Four posts hang a small fuel tank and its frame below two rails of a drone.

- Distance to bridge: 118 mm, between a clamp foot above and a 3 mm frame plate below.
- The foot has an M4 thread on the post's axis. The plate has a 4.5 mm hole there.
- Tank, fuel and frame weigh 1.4 kg. A landing loads each post with 24 N lengthwise and 14 N sideways.
- The foot is 12 mm wide, and the post should not stand out beyond it.
- Petrol splashes and rain.
- 320 a year, removable with hand tools.

Even if one end gave no support, the sideways load would make only 14 × 118 = 1.7 N·m. A solid 6061 bar of 7.938 mm, a stock size, sees 36 MPa from that at its tapped ends. A thin tube could be lighter but would need threaded inserts at both ends.

The bar is faced to 118 mm on the lathe and tapped M4 at both ends. The threads are 10 mm deep in holes drilled 13 mm, so a stud into the foot and a screw through the plate both engage well. About 2 mm of metal remains round each thread.

Both ends are the same, so the post cannot go in upside down. They have a 0.4 mm chamfer, and the post is anodised.

CAD program (OpenSCAD, mm):

```openscad
// Cage post.

$fn = 96;

eps = 0.01;

edge = 0.4;
post_d = 7.938;
post_l = 118;
post_tapped = 10;
post_tapped_d = 4;
post_drilled = 13;
post_drilled_d = 3.3;

// A round bar standing on z = 0, chamfered at both ends.
module chamfered_bar(d, l, c) {
    hull() {
        cylinder(d = d - 2 * c, h = l);
        translate([0, 0, c])
            cylinder(d = d, h = l - 2 * c);
    }
}

// A tapped hole going up from z = 0, with its deeper tap drill.
module tapped_hole() {
    translate([0, 0, -eps]) {
        cylinder(d = post_tapped_d, h = post_tapped + eps);
        cylinder(d = post_drilled_d, h = post_drilled + eps);
    }
}

module post() {
    difference() {
        chamfered_bar(post_d, post_l, edge);
        tapped_hole();
        translate([0, 0, post_l])
            mirror([0, 0, 1])
                tapped_hole();
    }
}

post();
```
